Please design the vessel of a hand-shaken 30 mL separating funnel; 3,000 a year. The datum is where its upright axis crosses the stopcock's level axis, x.

- Plug: 1:10 on diameter, 12 mm at x = 0, widening towards +x. Its seat runs from x = -15 to 15. Its upright 2 mm bore may sit 0.5 mm off along x.
- A flat spring bears on the end at x = -15.
- The plug's handle reaches 17.5 mm below the axis.
- Stopper: 1:10, 15 mm long, 13.4 mm at its large end, 1 mm above the rim.
- Receiver: 8 mm stem, 40 mm deep, 45 degree tip.
- Support: 35 mm ring with a 15 mm gap.

Hold 33 mL under the stopper. A 3 mm boundary error may cost 0.1 mL. Limits are 175 mm tall and 50 g. Allow 4 N sideways at the tip. It meets solvents, acids and a 121 °C autoclave.

Solvents, acids and the autoclave call for borosilicate glass 3.3. The bulb is blown and the neck tooled from tube, and the barrel and stem are sealed on. Both sockets are ground after annealing.

A pear 43 mm across holds about 37 mL, and its cone sits in the ring. Below it a 5 mm throat keeps a 3 mm error to 0.06 mL. The waist is about 9.1 mm outside: 4 N at 89 mm gives 5.4 MPa there, where a plain 8 mm tube would see 8.3.

The ports are 3 mm, so the 2 mm bore stays clear when it sits 0.5 mm off. The tip lies 70 mm below the datum, which leaves 49 mm of 8 mm stem below the handle.

The neck widens under its ground band so that the grinding can run out. All three mouths are rounded by 0.5 mm. The rim stands 160 mm above the tip, and the bulb wall of about 1.5 mm keeps the mass near 39 g.

The model, in build123d:

```python
"""Body. Bulb and stem, fused to the stopcock's barrel. z = 0 is the tip; the brief's datum is at z = COCK_Z."""

from build123d import *

TAPER = 1 / 10  # on the diameter, in both ground joints
MOUTH_R = 0.5  # tooled lead-ins and the fire-polished tip
COCK_Z = 70
PLUG_D = 12  # at the bore
PORT_D = 3  # the bore stays clear with the plug 0.5 off its place
BARREL_L = 30
END = BARREL_L / 2
SMALL_BEAD_D, LARGE_BEAD_D = 18.8, 21.2
ARM_D, SEAL_R = 11.2, 4  # both arms at the barrel, and their blend into it
ARM_FOOT, PORT_END = 6, 8  # from the plug's axis
RIM_Z = 160
GAUGE_D, GAUGE_Z = 13.4, RIM_Z + 1  # the stopper's large end stands 0.5 to 1.5 above the rim
SOCKET_L = 15
BULB_D, WAIST_Z = 43, 90.5
SHOULDER_R, BELLY_R, WAIST_R = 20, 18, 8
WALL = 1.5
STEM_D, TIP_ANGLE = 8, 45
TIP_Z = -0.7  # the point of the cut, before it is fire-polished
STEM_BORE = STEM_D - 2 * WALL


def plug_r(x):
    return (PLUG_D + TAPER * x) / 2


def socket_r(z):
    return (GAUGE_D + TAPER * (z - GAUGE_Z)) / 2


STEM = [(STEM_D / 2, TIP_Z - 1), (STEM_D / 2, 50, 6), (4.7, 53, 8), (ARM_D / 2, COCK_Z - ARM_FOOT)]
STEM_ROOM = [(STEM_BORE / 2, TIP_Z - 1), (STEM_BORE / 2, 57.5, 8), (PORT_D / 2, COCK_Z - PORT_END, 2)]
BULB = [
    (ARM_D / 2, COCK_Z + ARM_FOOT), (5.1, 84, 10), (4.2, WAIST_Z, WAIST_R),  # upper arm
    (BULB_D / 2, 117.5, BELLY_R), (BULB_D / 2, 136.5, SHOULDER_R),  # pear
    (8.1, 143.5, 2), (8.6, RIM_Z - 2.8, 3), (10.2, RIM_Z - 0.8, 0.7), (9.3, RIM_Z, 0.7),  # neck and beaded lip
]
BULB_ROOM = [
    (PORT_D / 2, COCK_Z + PORT_END, 2), (STEM_BORE / 2, 82, 6), (STEM_BORE / 2, WAIST_Z, WAIST_R + WALL),
    (BULB_D / 2 - WALL, 118, BELLY_R - WALL), (BULB_D / 2 - WALL, 135.6, SHOULDER_R - WALL),
    (6.4, 142.7, 2),  # run-out under the ground band
]
SOCKET = [(socket_r(z), z) for z in (RIM_Z - SOCKET_L, RIM_Z)]
BARREL = [
    (SMALL_BEAD_D / 2, -END, 1.4), (SMALL_BEAD_D / 2, -12.8, 1.2), (8.2, -11.3, 2),
    (8.8, 10.8, 2), (LARGE_BEAD_D / 2, 12.4, 1.5), (LARGE_BEAD_D / 2, END, 1.5),
]
SEAT = [(plug_r(-END), -END), (plug_r(END), END)]
ABOUT_X = Plane((0, 0, 0), x_dir=(0, 1, 0), z_dir=(0, 0, -1))


def half_section(rows):
    """The face between a half outline and its axis."""
    with BuildSketch() as half:
        Polygon((0, rows[0][1]), *[row[:2] for row in rows], (0, rows[-1][1]), align=None)
        for r, along, radius in (row for row in rows if len(row) == 3):
            fillet(half.vertices().sort_by_distance((r, along))[0], radius)
    return half.face()


cock_plane, cock_axis = ABOUT_X.offset(-COCK_Z), Axis((0, 0, COCK_Z), (1, 0, 0))
with BuildPart() as body:
    revolve(cock_plane * half_section(BARREL), cock_axis)
    revolve(Plane.XZ * half_section(STEM + BULB), Axis.Z)
    fillet(body.edges().filter_by(GeomType.BSPLINE), SEAL_R)
    revolve(Plane.XZ * half_section(STEM_ROOM + BULB_ROOM + SOCKET), Axis.Z, mode=Mode.SUBTRACT)
    revolve(cock_plane * half_section(SEAT), cock_axis, mode=Mode.SUBTRACT)
    for mouth in ((0, 0, RIM_Z), (END, 0, COCK_Z), (-END, 0, COCK_Z)):
        fillet(body.edges().filter_by(GeomType.CIRCLE).sort_by_distance(mouth)[0], MOUTH_R)
    split(bisect_by=Plane(Pos(-STEM_D / 2, 0, TIP_Z) * Rot(0, -TIP_ANGLE, 0)))  # drip tip
    fillet(body.faces().filter_by(GeomType.PLANE).sort_by(Axis.Z)[0].edges(), MOUTH_R)

result = body.part
```
